Please design one of the two crossed levers of some long-nose pliers: jaw, cutting edge, joint and handle core in one piece. We need 200,000 a year.

Datum: the pivot axis and the lap plane, with the nose pointing forward. Your joint lies below the lap.

- Partner lever: a disc of 8 mm radius, 4 mm thick, above the lap. Its jaw meets yours on the centre plane, tips 55 mm out. Its cutting edge runs 8.15 to 16.8 mm out, 2.5 to 2.6 mm above the lap; offcuts leave downwards. Its handle shoulder, the opening stop, stands 113° from the nose on your jaw's side. The tool opens 46°.
- Pivot pin: journal 6.97 mm, reaching 2.81 mm below the lap; head 8.4 mm, flush 4 mm below it.
- A soft grip covers the handle from 21 mm back.

The hand presses with 300 N, 80 mm back. Uncuttable wire 9 mm out returns 2.7 kN; the tip sees 440 N. Oily hands, some damp.

The lever needs a hard edge and a tough body, so it is C45, drop forged with the parting plane at mid-thickness, then milled, broached, hardened and ground.

The disc is 8 mm in radius and 4 mm thick. Above the lap, a shoulder of 8.15 mm radius clears the partner's disc by 0.15 mm. The jaw's heel stands at 67°, so it meets the partner's shoulder after 46°. The notch roots have a 0.75 mm radius against quench cracks.

The bore is 7 mm, for 0.03 mm of play. The 8.5 mm counterbore is 1.2 mm deep and sinks the pin's head.

Bevels of 37° and 30° make a 67° cutting wedge. The offcut pocket opens downwards, on the side where the jaw joins its disc. It therefore goes in only 1.25 mm, with 4 mm end radii.

The gripping face falls back 0.25 mm towards the cutter, so the tips hold first. The handle is a rounded bar about 6 by 6.6 mm, bowed outwards to fill the hand.

The part in FreeCAD (millimetres):

```python
"""Lower half."""

import FreeCAD as App
import Part
from FreeCAD import Vector
from math import cos, pi, radians, sin, tan

FACE = 4  # half of the head's thickness
DISC_R = 8
SHOULDER_R = 8.15
OPENING = 46  # the angle of the side notches, which close at full opening
HEEL, SHOULDER = -90 + OPENING / 2, 90 + OPENING / 2  # the directions of the notch's faces, on jaw and handle
ROOT_R = 0.75  # a sharp root of the notch would crack in the quench
SHOULDER_CHAMFER = 0.5  # clears that radius on the other half
NOSE = 55
TIP_LAND = 1
JAW_RELIEF = 0.25  # the gripping face falls back between the tip and the cutter
TEETH, TOOTH_PITCH, TOOTH_DEPTH = 24, 0.8, 0.3
CUTTER_END = 16.8
EDGE_DEPTH, EDGE_LAND = 1.4, 0.1  # edge and tip lie in one plane with the rivet's axis, and shut together
FACE_BEVEL = 37
POCKET_BEVEL = 30  # the floor of the round-ended pocket for the offcut, on the underside
POCKET_DEPTH = 1.25  # into the jaw, which the disc carries on that side
POCKET_R = 4  # of its ends
POCKET_START = 10.25  # the centre of its rear end, which blends the edge into the disc
CRIMP_GAP = 0.8  # each side of the centre line
CRIMP_START, CRIMP_END = -9.5, -16
CRIMP_TEETH, CRIMP_PITCH, CRIMP_DEPTH = 7, 0.95, 0.4
FLARE, FLARE_END = 17, -30  # the inner face turns away behind the teeth
JOURNAL_D = 7
SEAT_D = 8.5
SEAT_DEPTH = 1.2
HOLE_CHAMFER = 0.15  # leads the rivet in, and clears the corner under its head
DRAFT = 3
NOSE_ROWS = [
    (0, 0, 8.4, 7.5, 4.5),
    (5, 0, 9.2, 7, 4.2),
    (8, 0, 9.3, 6.5, 3.8),
    (20, 0, 7.4, 5.1, 3),
    (32, 0, 5.5, 4, 2.6),
    (44, 0, 3.6, 2.8, 2.7),
    (56.5, 0, 1.6, 1.4, 3),
]
NECK_ROWS = [(0, 3.2, 6.4, 7, 5), (-7, 2.9, 5.7, 6, 4.5), (-14, 3.1, 4.3, 4.9, 4), (-19.5, 4.5, 3.1, 4, 3.5)]
BOW_ROWS = [  # the steel inside the grip
    (-25, 7.2, 3.3, 3.3, 3.2),
    (-32, 10.6, 3.3, 3.3, 2.8),
    (-40, 14, 3.2, 3.3, 2.6),
    (-50, 16.9, 3.1, 3.3, 2.6),
    (-60, 18.4, 3, 3.3, 2.6),
    (-70, 19, 2.9, 3.3, 2.6),
    (-80, 18.1, 2.8, 3.3, 2.6),
    (-89, 16.7, 2.6, 3.3, 2.6),
    (-96, 15.9, 2.5, 3.2, 2.6),
]
END_ROWS = [(-99, 15.7, 2.2, 2.9, 2.6), (-100.4, 15.6, 1.5, 1.8, 2.3), (-100.8, 15.6, 0.6, 0.7, 2)]


def polar(radius, angle):
    return radius * cos(radians(angle)), radius * sin(radians(angle))


def face(points):
    return Part.Face(Part.makePolygon([*points, points[0]]))


def prism(outline, bottom=-FACE):
    """An outline in XY, extruded from the bottom up to the near face."""
    return face([Vector(x, y, bottom) for x, y in outline]).extrude(Vector(0, 0, FACE - bottom))


def square(x, y, diagonal, angle=0):
    """The corners of a square, the first of them in the direction of the angle."""
    corners = [polar(diagonal / 2, angle + k * 90) for k in range(4)]
    return [(x + u, y + v) for u, v in corners]


def spline(points, start, end):
    """A cubic spline with evenly spaced knots at the points, and the given derivatives at its ends."""
    last = len(points) - 1
    poles = list(points)
    for _ in range(30):  # each sweep leaves about a quarter of the error
        poles[0] = (points[0] * 3 + start - poles[1]) * 0.5
        for k in range(1, last):
            poles[k] = (points[k] * 6 - poles[k - 1] - poles[k + 1]) * 0.25
        poles[last] = (points[last] * 3 - end - poles[last - 1]) * 0.5
    poles = [points[0], points[0] + start * (1 / 3), *poles[1:last], points[last] - end * (1 / 3), points[last]]
    curve = Part.BSplineCurve()
    curve.buildFromPolesMultsKnots(poles, [4] + [1] * (last - 1) + [4], [float(k) for k in range(last + 1)], False, 3)
    return curve.toShape()


def section(x, middle, wide, high, fullness):
    """A rounded section across X, which leans in by the draft on both sides of the parting plane."""
    lean, points = tan(radians(DRAFT)), []
    for t in (k * pi / 12 for k in range(13)):
        r = (abs(cos(t)) ** fullness + abs(sin(t)) ** fullness) ** (-1 / fullness)
        z = high * r * sin(t)
        points.append(Vector(x, middle + (wide - lean * z) * r * cos(t), z))
    tangents = [Vector(0, -lean, way) * (high * pi / 12) for way in (1, -1)]
    arch = spline(points, *tangents)
    return Part.Wire([arch, arch.mirror(Vector(0, 0, 0), Vector(0, 0, 1))])


def flowing(rows):
    """A solid lofted through the rows, with the corners between them rounded off."""
    for _ in range(2):
        between = [[u + t * (v - u) for u, v in zip(a, b)] for a, b in zip(rows, rows[1:]) for t in (0.25, 0.75)]
        rows = [rows[0], *between[1:-1], rows[-1]]
    return Part.makeLoft([section(*row) for row in rows], True, False, False, 8)


def jaw_face(x):
    """The y of the gripping face."""
    return -JAW_RELIEF * (NOSE - TIP_LAND - x) / (NOSE - TIP_LAND - CUTTER_END)


def flare(x):
    """The y of the neck's inner face behind the crimping teeth."""
    return CRIMP_GAP + (CRIMP_END - x) * tan(radians(FLARE))


def jaw_grooves():
    """The roots of the grooves."""
    first = NOSE - TIP_LAND - TOOTH_PITCH
    return [(x, jaw_face(x) - TOOTH_DEPTH) for x in (first - k * TOOTH_PITCH for k in range(TEETH))]


def crimp_grooves():
    return [(CRIMP_START - k * CRIMP_PITCH, CRIMP_GAP + CRIMP_DEPTH) for k in range(CRIMP_TEETH)]


def pocket_floor():
    """The y and z of the pocket's floor: on the axis of its round ends, and at its wall."""
    land, slope = FACE - EDGE_DEPTH - EDGE_LAND, tan(radians(POCKET_BEVEL))
    return [(y, land + y * slope) for y in (POCKET_R - POCKET_DEPTH, -POCKET_DEPTH)]


def outlines():
    """The machined limits of jaw and handle, seen along the rivet; their backs lie inside these."""
    far, end = 30, -105
    jaw = [(0, 0), polar(DISC_R / 2, HEEL), polar(far, HEEL), (NOSE, -far), (NOSE, 0), (NOSE - TIP_LAND, 0), (CUTTER_END, -JAW_RELIEF), (CUTTER_END, 0)]
    handle = [(0, CRIMP_GAP), polar(DISC_R / 2, SHOULDER), polar(far, SHOULDER), (end, far), (end, flare(FLARE_END)), (FLARE_END, flare(FLARE_END)), (CRIMP_END, CRIMP_GAP)]
    return jaw, handle


# Jaw and handle, flat on both faces of the head
jaw, handle = (
    prism(outline).common(flowing(rows))
    for rows, outline in zip((NOSE_ROWS, NECK_ROWS + BOW_ROWS + END_ROWS), outlines())
)

# Joint disc, with rounded roots of the notches over the whole thickness
part = Part.makeCylinder(DISC_R, 2 * FACE, Vector(0, 0, -FACE)).fuse(jaw).removeSplitter()
part = part.fuse(handle).removeSplitter()
roots = [Vector(*polar(DISC_R, angle), 0) for angle in (HEEL, SHOULDER)]
edges = [min(part.Edges, key=lambda e: e.CenterOfMass.distanceToPoint(root)) for root in roots]
part = part.makeFillet(ROOT_R, edges)

# and the lap with chamfered shoulders that takes the other half's disc
part = part.cut(Part.makeCylinder(SHOULDER_R, FACE)).removeSplitter()
diagonal = 2 * 2**0.5
part = part.cut([
    prism(square(*polar(SHOULDER_R + SHOULDER_CHAMFER - diagonal / 2, angle), diagonal, angle), 0)
    for angle in (HEEL, SHOULDER)
]).removeSplitter()

# Crimping teeth
part = part.cut([prism(square(x, y - 0.45, 0.9)) for x, y in crimp_grooves()])

# Gripping teeth
part = part.cut([prism(square(x, y + 0.35, 0.7)) for x, y in jaw_grooves()])

# Cutting edge: a short bevel on the near face
bevel = face([
    Vector(DISC_R, 0, FACE - EDGE_DEPTH),
    Vector(DISC_R, 0, FACE),
    Vector(DISC_R, -EDGE_DEPTH / tan(radians(FACE_BEVEL)), FACE),
])
part = part.cut(bevel.extrude(Vector(CUTTER_END - DISC_R, 0, 0)))

# and a pocket from the other face, whose floor is the second bevel
(centre, _), (wall, _) = floor = pocket_floor()
profile = [*floor, (wall, -FACE), (centre, -FACE)]
pocket = face([Vector(POCKET_START, y, z) for y, z in profile]).extrude(Vector(CUTTER_END - POCKET_START, 0, 0))
for x, way in ((POCKET_START, -1), (CUTTER_END, 1)):
    end = face([Vector(x, y, z) for y, z in profile]).revolve(Vector(x, centre, 0), Vector(0, 0, way), 180)
    pocket = pocket.fuse(end).removeSplitter()
part = part.cut(pocket)

# Rivet hole, with the seat for its head
seat = SEAT_DEPTH - FACE
bore = face([
    Vector(0, 0, -FACE),
    Vector(SEAT_D / 2, 0, -FACE),
    Vector(SEAT_D / 2, 0, seat),
    Vector(JOURNAL_D / 2 + HOLE_CHAMFER, 0, seat),
    Vector(JOURNAL_D / 2, 0, seat + HOLE_CHAMFER),
    Vector(JOURNAL_D / 2, 0, FACE),
    Vector(0, 0, FACE),
]).revolve(Vector(0, 0, 0), Vector(0, 0, 1), 360)

result = part.cut(bore).removeSplitter()
Part.show(result)
```
